This block carries a belt idler's axle and slides to keep the belt taut. Measure x outward along the belt from the axle, y across and z forward from the mounting plate, in mm.

- It slides over a flat bed at z 3.9, 35 wide, which must keep it from turning. Fixed stops at x -22 and 15 must allow 10 of travel inward and 3 outward.
- A rod of 5.95 along x, at y 0 and z 9.5, guides it and must move with it. Pressed by hand, the rod pushes it inward against 92 N.
- A spring round the rod, 10 across, bears on its inner end with 58 N in work.
- The axle has a spigot of 10.04, 8 long, and a shoulder 16 across that rests at z 22. It must never work loose.
- The belt pulls the axle inward with 47 N at z 46.
- 6,000 a year; dry rooms.

Four flat faces and three holes do all of this, so I saw the block from 20 x 18 mm bar and only drill, ream and tap it. Free-cutting steel suits that, and it holds a press fit. The surface is blackened.

Its length follows from the stops: 37 mm between them, less 13 mm of travel, leaves 24 mm. Its back lies at z 4, 0.1 mm off the bed, so over a half-width of 10 mm it can turn by only 0.6°.

The axle's spigot is pressed into a 10 mm hole with 0.04 mm of interference. The belt's moment at the face is 47 x 24 = 1,130 N mm. Over some 7 mm of full contact that gives 6 x 1130 / (10 x 7²) = 14 MPa, which is little for steel.

The rod's 6 mm bore crosses below the spigot's end with 1.5 mm to spare. The axle's hole runs right through, which leaves the rod about 7 mm of guide at each end. An M4 set screw from the side locks the rod, with 5 mm of thread.

CAD program (FreeCAD, mm):

```python
"""Idler slider."""

import FreeCAD as App
import Part
from FreeCAD import Vector

LEAD_IN = 0.5
M4 = 4
AXLE_AHEAD = 22
AXLE_HOLE = 10
SLIDER_HALF = 12
ROD_AHEAD = 9.5
SLIDER_W = 20
SLIDER_H = 18
ROD_BORE = 6


def seat(body, d, mouth, floor):
    """A bore on z with a lead-in, for what is pressed in."""
    bore = Part.makeCylinder(d / 2, mouth - floor, Vector(0, 0, floor))
    lead_in = Part.makeCone(d / 2 - LEAD_IN, d / 2 + LEAD_IN, 2 * LEAD_IN,
                            Vector(0, 0, mouth - 2 * LEAD_IN))
    return body.cut(bore).cut(lead_in)


part = Part.makeBox(2 * SLIDER_HALF, SLIDER_W, SLIDER_H,
                    Vector(-SLIDER_HALF, -SLIDER_W / 2, AXLE_AHEAD - SLIDER_H))
part = part.cut(Part.makeCylinder(ROD_BORE / 2, 2 * SLIDER_HALF,
                                  Vector(-SLIDER_HALF, 0, ROD_AHEAD), Vector(1, 0, 0)))
part = part.cut(Part.makeCylinder(M4 / 2, SLIDER_W / 2,
                                  Vector(0, 0, ROD_AHEAD), Vector(0, 1, 0)))
part = seat(part, AXLE_HOLE, AXLE_AHEAD, 0)

result = part.removeSplitter()
Part.show(result)
```
